An aircraft seat stands on two thin upright side plates. Without a tie between them, a sideways jolt would fold them over. This part keeps them square near the front. Datum: the floor's top, on the seat's middle plane.

- Side plates: weldable aluminium, 1.9 mm thick, inner faces 200 mm apart.
- The seat shell above is 1.52 mm weldable aluminium. In the plane of this part, 17 mm ahead of the front floor bolts, its underside is 155 mm above the floor, level from side to side.
- The floor sheet must not be rubbed or loaded by it.
- Sideways load: a 100 kg sitter at 8 g, all of it on this part in the worst case.
- It must add little mass.
- 50 a year.

A flat sheet loaded in its own plane is the lightest way to stop two plates from leaning. It spans the full 200 mm between the sides and is welded to both and to the shell, so three of its edges are held.

It is 152 mm high and ends 3 mm above the floor, which keeps it off the sheet there. The sideways load is 100 × 9.81 × 8 = 7.8 kN. Over 200 × 1.52 mm that makes 26 MPa of shear, low enough for metal softened by welding.

I use 1.52 mm 5052-H32, the shell's thickness, so both edges of that seam heat alike. The piece is a laser-cut rectangle without bends or holes. Its free lower edge could buckle first, so it belongs in the seat's load test.

The model, in CadQuery:

```python
"""Seat brace."""

import math
import cadquery as cq

FLOOR_Z = -370
FLOOR_T = 1.52
FLOOR_TOP = FLOOR_Z + FLOOR_T
SEAT_T = 1.52
SUPPORT_Y = 100
BRACE_X = 55
BRACE_LOW = FLOOR_TOP + 3
SEAT_LINE = [(290, -150), (-185, -275), (-455, 275), (-500, 505)]
PAN_END = math.dist(*SEAT_LINE[:2])


def seat_brace(thickness):
    """Stands between the two sides, from 3 above the floor up to the shell. x = 0 is the seat's middle plane; y is the height, and the floor's top lies at y = FLOOR_TOP, not at 0."""
    (x0, z0), (x1, z1) = SEAT_LINE[:2]
    height = z1 + ((BRACE_X - x1) * (z0 - z1) - SEAT_T * PAN_END) / (x0 - x1) - BRACE_LOW
    return (
        cq.Workplane("XY", origin=(0, BRACE_LOW, 0))
        .box(2 * SUPPORT_Y, height, thickness, centered=(True, False, False))
    )


thickness = SEAT_T

result = seat_brace(thickness)
```
